The front wheel of a crawler's rubber track runs on a fixed axle, which also has to move forward to tighten the belt.

Datum: the middle of the wheel, on its axis.
- The wheel has two plastic bushes, bore 8.08 mm, each reaching from 4.7 to 14.7 mm off the middle.
- The side members' inner faces lie 15 mm either side. Each has a slot 7.1 mm high, 14 mm long fore and aft, and 10 mm deep.
- An M4 screw enters each slot from the front, 20.5 mm off the middle, and pulls the axle forward.
- The belt loads the wheel with up to 500 N. The axle must not turn.
- It runs in salt water, without grease.
- Need: 300 a year.

Plastic bushes in salt water want a smooth shaft that does not rust, so the axle is 316, turned from ground bar and passivated. The middle is 7.97 mm in diameter, which leaves 0.11 mm of play in the bushes.

The ends step down to 7 mm to slide in the slots. The shoulders stand 14.9 mm off the middle, 0.1 short of each side member, and so keep the axle in place sideways without clips. Each end is cross-tapped M4 at 20.5 mm. The tension screws pull there, and they also stop the axle from turning.

Each screw holds 250 N. Under the middle of a bush, 10.8 mm away, that bends the axle with 2,700 N·mm, or 54 N/mm². The whole axle is 49.6 mm long, 0.2 clear of each slot's floor.

The part in CadQuery (millimetres):

```python
"""Idler axle."""

import cadquery as cq

SIDES = (1, -1)  # right, left
IDLER_BUSH = (8, 10, 10, 15)
CHANNEL = 15
TENSION_X = 20.5
AXLE_END_D = 7


def turned(d, length, lead):
    """A round bar about the origin, chamfered at both ends."""
    return cq.Workplane("XY").cylinder(length, d / 2).edges("%CIRCLE").chamfer(lead)


end = TENSION_X + 4.3
axle = turned(AXLE_END_D, 2 * end, 0.2).union(turned(IDLER_BUSH[0] - 0.03, 2 * (CHANNEL - 0.1), 0.2))
holes = (
    cq.Workplane("YZ", origin=(-4, 0, 0))
    .pushPoints([(0, s * TENSION_X) for s in SIDES])
    .circle(4 / 2)
    .extrude(8)
)

result = axle.cut(holes)
```
